Design the front half of a robot waitress's skirt: a cover, 300 a year, wiped daily and knocked by chairs. Datum: the floor under the neck's axis.

- It meets the back half on the upright plane through the axis. Half widths there: 290 mm at 28 up, 268 at 190, 232 at 345, 189 at 520, 150 at 690, 121 at 820, 103 from 884 to 909.
- The torso slips over its top, with an inside 106 mm to each side and 71 ahead.
- Inside: the chassis plate reaches 241 mm ahead at 70 to 85 up; the tyres reach 220 ahead, 190 out and 150 up.
- Trays end 145 mm ahead at 625 up, and 113 at 778.
- A scanner recess fills 157 to 219 up, from 36 ahead to the front.
- A loudspeaker (70 mm opening, two M3 screws 80 apart) sits at 800; an M22 distance sensor at 470 looks slightly down.

A cover 881 mm high, at 300 a year, suits vacuum forming. I use ABS with a 4 mm wall, painted.

The shape has to leave its tool toward the front. Its widest line is drawn 0.6 mm beyond the seam, so the wall already narrows from the cut edge and nothing hooks behind the tool.

At the plinth it is about 250 mm deep, which leaves some 4 mm to the chassis plate. Above that it draws in quickly, to stay behind the trays. The top is 103 mm to each side and 68 deep, 3 mm smaller than the torso's inside all round.

The recess is routed out after forming. It leaves only a strip 36 mm wide at each seam to join plinth and skirt, so the piece is limp there until the recess's liner is bonded in. The sensor's hole is 22.5 mm and drilled at a slant to the wall, to aim the beam down.

CAD program (CadQuery, mm):

```python
"""Skirt front."""

import math
import cadquery as cq

SIDES = (1, -1)  # the robot's left, then its right
CLEAR = {3: 3.4, 4: 4.5, 5: 5.5, 6: 6.6, 8: 9}  # ISO 273 medium clearance holes
SKIRT_WALL = 4
SEAM = 0.08
DRAFT_LEAD = 0.6  # each half is widest this far beyond its parting
RING_POINTS = 48
HEM_Z = 28
SPIGOT_Z = 909
SKIRT_FRONT = [(8, 292, 249, 4.5, 0), (100, 285, 250, 4.5, 0), (190, 268, 241, 4.4, 0), (345, 232, 206, 4, 0), (520, 189, 162, 3.6, 0), (690, 150, 120, 3.2, 0), (820, 121, 88, 3, 0),
               (858, 111, 77, 3, 0), (884, 103, 68, 3, 0), (930, 103, 68, 3, 0)]
RECESS_Z = 167
RECESS_TOP = 209
RECESS_Y = -36
LINER_T = 10
SPEAKER_Z = 800
SPEAKER_HOLE = 70
SPEAKER_SCREWS = 80
SONAR_HOLE = 22.5
SONARS = [(0, 470)]  # x and z
WEDGE_ANGLE = 22


def even(rows, count, step):
    """Rows at even steps, on curves that pass through the given ones and never overshoot them."""
    steps = [step(a, b) for a, b in zip(rows, rows[1:])]
    rates = [[(v - u) / h for u, v in zip(a, b)] for a, b, h in zip(rows, rows[1:], steps)]
    slopes = [rates[0], *([2 * p * q / (p + q) if p * q > 0 else 0 for p, q in zip(a, b)] for a, b in zip(rates, rates[1:])), rates[-1]]
    out = []
    for i in range(count):
        s, k = i * sum(steps) / (count - 1), 0
        while k < len(steps) - 1 and s > steps[k]:
            s, k = s - steps[k], k + 1
        t, h = s / steps[k], steps[k]
        out.append([(1 + 2 * t) * (1 - t) ** 2 * a + t * (1 - t) ** 2 * h * p + t * t * (3 - 2 * t) * b + t * t * (t - 1) * h * q
                    for a, b, p, q in zip(rows[k], rows[k + 1], slopes[k], slopes[k + 1])])
    return out


def ring(centre, across, deep, full=2, pinch=0):
    """Evenly spread points round a section with the half axes across and deep, starting on the side away from deep."""
    fine = [(t := math.sin(k * math.pi / 400), math.sqrt((1 - t ** full) * (1 - pinch * t * t))) for k in range(201)]
    run = [0]
    for a, b in zip(fine, fine[1:]):
        run.append(run[-1] + math.dist(a, b))
    quarter = []
    for k in range(RING_POINTS // 4):
        s = run[-1] * k / (RING_POINTS // 4)
        i = sum(r <= s for r in run) - 1
        quarter.append([u + (v - u) * (s - run[i]) / (run[i + 1] - run[i]) for u, v in zip(fine[i], fine[i + 1])])
    half = [*((u, -v) for u, v in quarter), (1, 0), *quarter[:0:-1]]
    return [centre + across * (u * way) + deep * (v * way) for way in (1, -1) for u, v in half]


def skin(rings, inset):
    """The solid lofted through the rings, or the one that lies inset inside it all over. It is true to a little past the parting."""
    middle, moved = [sum(r, cq.Vector()) * (1 / RING_POINTS) for r in rings], []
    for i, points in enumerate(rings):
        before, after = rings[max(i - 1, 0)], rings[min(i + 1, len(rings) - 1)]
        normals = [(points[(k + 1) % RING_POINTS] - points[k - 1]).cross(after[k] - before[k]).normalized() for k in range(RING_POINTS)]
        outward = math.copysign(1, sum(n.dot(p - middle[i]) for n, p in zip(normals, points)))
        moved.append([p - n * (inset * outward) for p, n in zip(points, normals)])
    for i in (0, -1):  # flat ends
        axis = (rings[i][0] - middle[i]).cross(rings[i][RING_POINTS // 4] - middle[i]).normalized()
        level = sum(p.dot(axis) for p in moved[i]) / RING_POINTS
        moved[i] = [p + axis * (level - p.dot(axis)) for p in moved[i]]
    first, last = RING_POINTS // 4 - 3, RING_POINTS * 3 // 4 + 3
    return cq.Solid.makeLoft([
        cq.Wire.assembleEdges([
            cq.Edge.makeSpline(r[first:last + 1], parameters=list(range(last - first + 1))),
            cq.Edge.makeLine(r[last], r[0]),
            cq.Edge.makeLine(r[0], r[first]),
        ])
        for r in moved
    ])


def skirt_body(inset=0):
    rows = even(SKIRT_FRONT, 46, lambda a, b: math.dist(a[:3], b[:3]))
    return skin([ring(cq.Vector(0, DRAFT_LEAD, z), cq.Vector(half, 0, 0), cq.Vector(0, -deep, 0), full, pinch) for z, half, deep, full, pinch in rows], inset)


def block(x0, x1, y0, y1, z0, z1):
    """A box between its limits."""
    return cq.Workplane("XY").box(x1 - x0, y1 - y0, z1 - z0, centered=False).translate((x0, y0, z0))


def seat(body, x, z):
    """The place on the front of a body at x and z; its z axis points out of the surface."""
    inside = cq.Edge.makeLine(cq.Vector(x, 0, z), cq.Vector(x, -400, z)).intersect(body)
    point = min((v.Center() for v in inside.Vertices()), key=lambda p: p.y)
    normal = cq.Workplane(obj=body).faces("<Y").val().normalAt(point)
    return cq.Plane(origin=point, xDir=cq.Vector(0, 0, 1).cross(normal), normal=normal)


def pierce(place, diameter, depth=12):
    """Pins for holes through a shell, each along its place's own z axis."""
    return place.circle(diameter / 2).extrude(depth, both=True)


outer = skirt_body()

skirt = (
    cq.Workplane(obj=outer)
    .intersect(block(-400, 400, -400, -SEAM, HEM_Z, SPIGOT_Z))
    .cut(skirt_body(SKIRT_WALL))
    .cut(block(-400, 400, -400, RECESS_Y, RECESS_Z - LINER_T, RECESS_TOP + LINER_T))  # scanner recess
    .cut(cq.Workplane("XZ").center(0, SPEAKER_Z).circle(SPEAKER_HOLE / 2).extrude(400))
)

speaker_screws = cq.Workplane(seat(outer, 0, SPEAKER_Z)).pushPoints([(0, s * SPEAKER_SCREWS / 2) for s in SIDES])
skirt = skirt.cut(pierce(speaker_screws, CLEAR[3]))

for x, z in SONARS:
    sonar_seat = cq.Workplane(seat(outer, x, z)).transformed(rotate=(WEDGE_ANGLE, 0, 0))
    skirt = skirt.cut(pierce(sonar_seat, SONAR_HOLE))

result = skirt
```
